We need the iron part of a 1.5 kW, two-pole induction motor's rotor, 3,000 a year. It carries the magnetic flux and holds the cage.

Measure from the middle of its length, on the shaft axis. The stator round it has a 72 mm bore, 24 slots and a length of 90 mm. The air gap should be 0.3 to 0.5 mm. The shaft seat is 32.04 mm, with a shoulder at one end, and the core is shrunk onto it hot.

An aluminium alloy cage is cast through the core: 18 bars of about 49 mm² each, joined by end rings of 39 mm inside and 70 mm outside diameter. The metal must not run out to the rim.

Speed is 3,450 rpm, starting torque 12 N m. It runs dry inside a closed motor.

Alternating flux would heat solid iron, so the core is a stack of stamped 0.5 mm sheets of M400-50A, 90 mm long like the stator. The bore and outside are ground to true up the stack.

The outside is 71.2 mm, which leaves an air gap of 0.4 mm. The bore is 32 mm, 0.04 mm under the shaft seat, for the shrink fit.

The 18 slots are trapezoids, 8.4 mm deep and 7.4 mm wide on the outer side, narrowing inward so that the teeth between them keep an even width of about 4.8 mm. With rounded corners each holds 49 mm² of cage. They lie between 26.3 and 34.7 mm from the axis, under the end rings.

The slots are closed. A bridge of 0.8 to 0.9 mm keeps the cast metal in, and it is wider than one and a half sheets, so it can be stamped.

The slots twist by 15 degrees over the length. That is one stator slot pitch, 360 / 24, and it smooths the torque.

CAD program (CadQuery, mm):

```python
"""Rotor core."""

import math

import cadquery as cq

ROTOR_BORE = 32
STATOR_BORE = 72
CORE_L = 90
AIR_GAP = 0.4
BARS = 18
BAR_R = 30.5
BAR_H = 8.4
BAR_W = 7.4
SKEW = 15


def rotor_bar():
    r_in, r_out = BAR_R - BAR_H / 2, BAR_R + BAR_H / 2
    outer = BAR_W / 2
    inner = outer - BAR_H * math.tan(math.radians(180 / BARS))
    section = (
        cq.Sketch()
        .polygon([(r_in, -inner), (r_out, -outer), (r_out, outer), (r_in, inner), (r_in, -inner)])
        .vertices()
        .fillet(1)
    )
    return (
        cq.Workplane("XY", origin=(0, 0, -CORE_L / 2))
        .placeSketch(section)
        .twistExtrude(CORE_L, SKEW)
    )


stock = 0

core = (
    cq.Workplane("XY", origin=(0, 0, -CORE_L / 2))
    .circle(STATOR_BORE / 2 - AIR_GAP + stock)
    .circle(ROTOR_BORE / 2 - stock)
    .extrude(CORE_L)
)

bar = rotor_bar()
for i in range(BARS):
    core = core.cut(bar.rotate((0, 0, 0), (0, 0, 1), 360 / BARS * i))

result = core
```
